Please design the shroud that keeps stones off a survey boat's propeller. The boat also stands on it ashore, with up to 100 N on each.

It is carried by three arms, 120 degrees apart, whose tips lie 61.85 mm from the shaft's axis. The arms are 8 mm thick along the shaft; call their back face zero. Each tip has an M3 thread pointing outward, at 4.

The propeller is 118 mm across and its blades turn between 16 and 34. The shaft with its nut ends at 47. The hull's keel passes 76.7 mm above the axis, and the pod can be raised until this part touches it, so every millimetre of radius costs travel.

Fresh water, gravel, rough handling. Yearly need: 240.

A plain ring, turned from 6061 tube and powder-coated, is enough. The inside is 124 mm: 0.15 mm over the arm tips and 3 mm outside the blades.

The wall is 3 mm. That takes an M3 countersink 1.65 mm deep and leaves 1.35 mm under the head, so no screw stands out to catch on gravel. The outside is then 130 mm, which leaves 11.7 mm of travel to the keel.

It runs from -1 to 50, so it covers the arms, the blades and the shaft's end with 3 mm to spare. This width also makes it stiff. Between two arms the span is 110 mm. Even as a straight bar, 100 N in the middle gives 2.75 N m over 76 mm³, or 36 MPa. Both rims are chamfered 0.8 mm, for hands and for the coating.

The model, in FreeCAD:

```python
"""Guard ring. z runs along the shaft; the arms' back face, zero in the brief, lies at z = 80 here."""

import FreeCAD as App
import Part
from FreeCAD import Vector

TAIL_END = 80
SPIDER_T = 8
RING_R, RING_WALL, RING_FROM, RING_L = 65, 3, 79, 51


def ring(bore, outside, height, z=0):
    base = Vector(0, 0, z)
    return Part.makeCylinder(outside / 2, height, base).cut(Part.makeCylinder(bore / 2, height, base))


def countersunk_screw(angle):
    radius, head_radius = 3.4 / 2, 6.7 / 2
    proud = 1  # the 90 degree countersink runs on past the ring's outside
    z = TAIL_END + SPIDER_T / 2
    inward = Vector(-1, 0, 0)
    sink_depth = head_radius - radius
    sink = Part.makeCone(head_radius + proud, radius, sink_depth + proud, Vector(RING_R + proud, 0, z), inward)
    hole = Part.makeCylinder(radius, 2 * RING_WALL - sink_depth, Vector(RING_R - sink_depth, 0, z), inward)
    return sink.fuse(hole).rotated(Vector(0, 0, 0), Vector(0, 0, 1), angle)


RING_SCREWS = [countersunk_screw(120 * k) for k in range(3)]
RING_EDGE = 0.8

guard = ring(2 * (RING_R - RING_WALL), 2 * RING_R, RING_L, RING_FROM)
guard = guard.makeChamfer(RING_EDGE, [e for e in guard.Edges if isinstance(e.Curve, Part.Circle)])
for screw in RING_SCREWS:
    guard = guard.cut(screw)

result = guard
Part.show(result)
```
